- Connects a handwheel's shaft with a boring spindle's feed screw. The two shafts cross at 90°, 84.85 mm apart, and must turn at the same speed.
- A gear sits on each shaft: 30 mm seat, 8 x 7 x 25 key, 28 mm between its end stops.
- By hand: 150 N at 125 mm radius, so 19 N m.
- Under power feed the pair is driven along at up to 283 rpm, almost without load.
- Runs in oil spray inside the headstock. Slack shows at the dial but does no harm, as the spindle's position is read elsewhere.
- 40 a year for both shafts together.

For shafts that cross without meeting, helical teeth are the simplest gears. With 45° on both, right hand, the angles add up to 90° and one part serves both shafts.

The distance fixes the rest. 24 teeth of normal module 2.5 give a pitch diameter of 2.5 x 24 / cos 45° = 84.85 mm, and two equal gears stand just that far apart.

Crossed helical teeth touch at a point and slide along each other. The tooth force is small, 19,000 / 42.4 = 450 N round the rim, but a soft flank would still wear. So the gear is 20MnCr5, hobbed and case hardened, with the bore ground afterwards.

A wider face wouldn't spread the load, so the 28 mm only has to hold the 25 mm key. The gear stays a plain disc without a hub. Each tooth is thinned by 0.2 mm, so the pair can't bind.

The model, in build123d:

```python
"""Hand feed gear."""

import math
from build123d import *

SIDES = (-1, 1)
BACKLASH = 0.12
HELICAL_BACKLASH = 0.2
KEY_W, KEY_TOP, KEY_ROOM = 8, 18, (0.02, 0.3)  # DIN 6885 in a 30 shaft, and what a hub's keyway is wider and deeper
Z_HELICAL, HELICAL_W = (2.5, 24), 28  # the hand feed: module and teeth, 45 degrees right hand


def about(middle, width):
    return (middle - width / 2, middle + width / 2)


def at_angle(radius, angle, centre=(0, 0)):
    return (centre[0] + radius * math.cos(math.radians(angle)), centre[1] + radius * math.sin(math.radians(angle)))


def block(x, y, z, radius=0, along=Axis.Z):
    (x0, x1), (y0, y1), (z0, z1) = sorted(x), sorted(y), sorted(z)
    solid = Solid.make_box(x1 - x0, y1 - y0, z1 - z0, Plane((x0, y0, z0)))
    return solid.fillet(radius, solid.edges().filter_by(along)) if radius else solid


def outline(points):
    return Face(Wire.make_polygon(points))


def spun(profile):
    """A solid of revolution about z from (radius, z) points."""
    return Solid.revolve(outline([(r, 0, z) for r, z in profile]), 360, Axis.Z)


def join(*solids):
    add(list(solids))


def cut(*solids):
    add(list(solids), mode=Mode.SUBTRACT)


def involute(base, r):
    angle = math.acos(min(1, base / r))
    return math.tan(angle) - angle


def teeth(module, count, turn=0, helix=0, backlash=BACKLASH):
    """The outline of a 20 degree involute gear. A flank lies on x, so two gears mesh when their x point at each other."""
    lean = math.cos(math.radians(helix))
    pitch = module * count / 2 / lean
    base = pitch * math.cos(math.atan(math.tan(math.radians(20)) / lean))
    tip, root = pitch + module, pitch - 1.25 * module
    foot, arcs = max(base, root), 2 if count < 30 and not helix else 1
    blend = 0.5 * module if count < 20 else 0

    def point(r, tooth, flank, wider=0):
        half = (math.pi * module / 2 - backlash) / lean / (2 * pitch) + involute(base, pitch) - involute(base, r) + wider / r
        return at_angle(r, turn + (tooth + 0.25) * 360 / count + flank * math.degrees(half))

    radii = [foot + (tip - foot) * (k / (2 * arcs)) ** 1.3 for k in range(2 * arcs + 1)]
    edges = []
    for tooth in range(count):
        for flank in SIDES:
            edges += [Edge.make_three_point_arc(*(point(r, tooth, flank) for r in radii[2 * k:2 * k + 3])) for k in range(arcs)]
            if foot > root:
                edges.append(Edge.make_line(point(root + blend, tooth, flank), point(foot, tooth, flank)))
            if blend:
                edges.append(Edge.make_three_point_arc(*(point(root + up * blend, tooth, flank, out * blend) for up, out in ((1, 0), (0.3, 0.3), (0, 1)))))
        edges += [Edge.make_line(point(tip, tooth, -1), point(tip, tooth, 1)), Edge.make_line(point(root, tooth, 1, blend), point(root, tooth + 1, -1, blend))]
    return Face(Wire(edges))


def helical_rim(module, count):
    twist = math.degrees(HELICAL_W * math.sqrt(2) / (module * count))
    start = Pos(0, 0, -HELICAL_W / 2) * teeth(module, count, -twist / 2, 45, HELICAL_BACKLASH)
    return Solid.extrude_linear_with_rotation(start, (0, 0, -HELICAL_W / 2), (0, 0, HELICAL_W), twist)


def lead_ins(d, span, edge=0.5):
    """A bore with a chamfer at each mouth."""
    (low, high), r = span, d / 2
    return spun([(0, low), (r + edge, low), (r, low + edge), (r, high - edge), (r + edge, high), (0, high)])


def keyed_bore(span, d=30, key_w=KEY_W, key_top=KEY_TOP):
    return lead_ins(d, span), block((0, key_top + KEY_ROOM[1]), about(0, key_w + KEY_ROOM[0]), span)


with BuildPart() as gear:
    join(helical_rim(*Z_HELICAL))
    cut(*keyed_bore(about(0, HELICAL_W)))

result = gear.part
```
